The rear end of a scooter's propeller duct needs closing to fingers but not to a jet of about 3 m/s. The same part should fair off the motor pod in the middle, which is open at the back.

Sizes about the duct axis, z aft from the inlet:
- Duct liner: ends at z 103, bore 87.2 mm.
- Pod, part of the liner: 46.8 mm across at z 103, with three bosses for 2.9 mm screws on a 15 mm radius at 90°, 180° and 270°.
- Outer sleeve: ends at z 109, 94.4 mm inside and 99.2 mm outside. The liner sits loose in it and must not slip forward.

No 12 mm test finger may reach the blades. The scooter is laid down and dropped in sand. It works in sea water, and we need 60,000 a year, two for each scooter.

One moulding does three jobs: tail cone, grille and end stop. The cone carries on the pod's 46.8 mm and rounds off at z 117. Three screws in its wells go into the pod's bosses, so no fastener stands in the jet.

The outer rim carries on the liner's bore and turns out over the end of the sleeve with 0.15 mm of play. Screwed to the liner, it stops the liner from slipping forward should the inlet ring's glue give way, and covers the gap between liner and sleeve.

Six spokes and two rings join cone and rim and leave gaps of 5.5 mm at most, seen along the axis. Spokes are 2 mm wide and 4.4 mm deep, rings 1.8 by 4 mm and elliptical, so they stand edge-on to the jet. All lie on a cone where the mould parts, with taper both ways. PC takes the knocks. The cone is cored to a 2 mm wall so that it does not sink.

CAD program (CadQuery, mm):

```python
"""Outlet grille."""

import math
import cadquery as cq

LEAN = math.tan(math.radians(0.75))  # draft on ribs, bosses and bores
PLAY = 0.15  # a side, between mouldings
CLEAR = 3.5
WELL = 6.2
WELL_BOSS = 9.6
SEAT = 2.5
SLEEVE_END = 109
DUCT_END = 115
SPOKES, SPOKE_WIDE, SPOKE_DEEP, WIRE, WIRE_DEEP = 6, 2, 4.4, 1.8, 4
OUTLET_CONE, OUTLET_RINGS = [(22.3, 105.5), (43.6, 112.3)], (29.7, 36)
LINER_END = 103
LINER_BORE = (44.5, 43.6)
POD_R = 23
POD_SCREW_R, POD_SCREW_ANGLES = 15, (90, 180, 270)


def post(x, y, root, tip, d, lean=LEAN):
    """An upright boss or core pin, d across at its tip."""
    base, up, long = cq.Vector(x, y, root), cq.Vector(0, 0, tip - root), abs(tip - root)
    if lean:
        solid = cq.Solid.makeCone(d / 2 + lean * long, d / 2, long, base, up)
    else:
        solid = cq.Solid.makeCylinder(d / 2, long, base, up)
    return cq.Workplane(obj=solid)


def polar(r, angle):
    return r * math.cos(math.radians(angle)), r * math.sin(math.radians(angle))


def on_cone(cone, r):
    (r0, z0), (r1, z1) = cone
    return z0 + (z1 - z0) * (r - r0) / (r1 - r0)


def grille(cone, rings):
    """Spokes and streamlined rings on a cone."""
    ((r0, z0), (r1, z1)), tip = cone, 0.3 * SPOKE_WIDE
    section = [
        cq.Vector(r0, side * y, z0 + z)
        for side in (1, -1)
        for y, z in ((tip, -side * SPOKE_DEEP / 2), (SPOKE_WIDE / 2, 0), (tip, side * SPOKE_DEEP / 2))
    ]
    spoke = cq.Workplane(
        obj=cq.Solid.extrudeLinear(cq.Wire.makePolygon(section, close=True), [], cq.Vector(r1 - r0, 0, z1 - z0))
    )
    part = (
        cq.Workplane("YZ")
        .pushPoints([(r, on_cone(cone, r)) for r in rings])
        .ellipse(WIRE / 2, WIRE_DEEP / 2)
        .revolve(360, (0, 0, 0), (0, 1, 0))
    )
    for i in range(SPOKES):
        part = part.union(spoke.rotate((0, 0, 0), (0, 0, 1), i * 360 / SPOKES))
    return part


def dome_mid(r, foot, tip):
    """The middle of a spherical cap's meridian, between its rim and the axis."""
    high = tip - foot
    radius = (r * r + high * high) / (2 * high)
    half = math.asin(r / radius) / 2
    return radius * math.sin(half), tip - radius + radius * math.cos(half)


rear, seat, places = LINER_BORE[1], SLEEVE_END + PLAY, [polar(POD_SCREW_R, a) for a in POD_SCREW_ANGLES]


def cone(wall):
    r, z = POD_R + 0.4 - wall, OUTLET_CONE[0][1]
    foot, top = z + 3.2 - wall / 2, DUCT_END + 2 - wall
    return (
        cq.Workplane("YZ")
        .moveTo(0, top)
        .lineTo(0, LINER_END - wall)
        .lineTo(r + (0.1 if wall else -0.05), LINER_END - wall)
        .lineTo(r, z)
        .lineTo(r - 0.3, foot)
        .threePointArc(dome_mid(r - 0.3, foot, top), (0, top))
        .close()
        .revolve(360, (0, 0, 0), (0, 1, 0))
    )


hollow = cone(2)
for x, y in places:
    hollow = hollow.cut(post(x, y, DUCT_END + 3, LINER_END - 3, WELL_BOSS - 0.2))

rim = (
    cq.Workplane("YZ")
    .polyline([
        (rear, LINER_END + PLAY), (rear + 1.8, LINER_END + PLAY), (rear + 2, seat + 2), (47.2, seat + 2),
        (47.3, seat), (49.5, seat), (49, 112.5), (47.5, DUCT_END),
        (rear - 0.5, DUCT_END), (rear - 1.2, OUTLET_CONE[1][1] - 0.4),
    ])
    .close()
    .revolve(360, (0, 0, 0), (0, 1, 0))
)

outlet = cone(0).union(grille(OUTLET_CONE, OUTLET_RINGS)).cut(hollow).union(rim)
for x, y in places:
    outlet = outlet.cut(post(x, y, DUCT_END + 3, LINER_END + SEAT, WELL))
    outlet = outlet.cut(post(x, y, LINER_END - 1, LINER_END + SEAT + 1, CLEAR, 0))

result = outlet
```
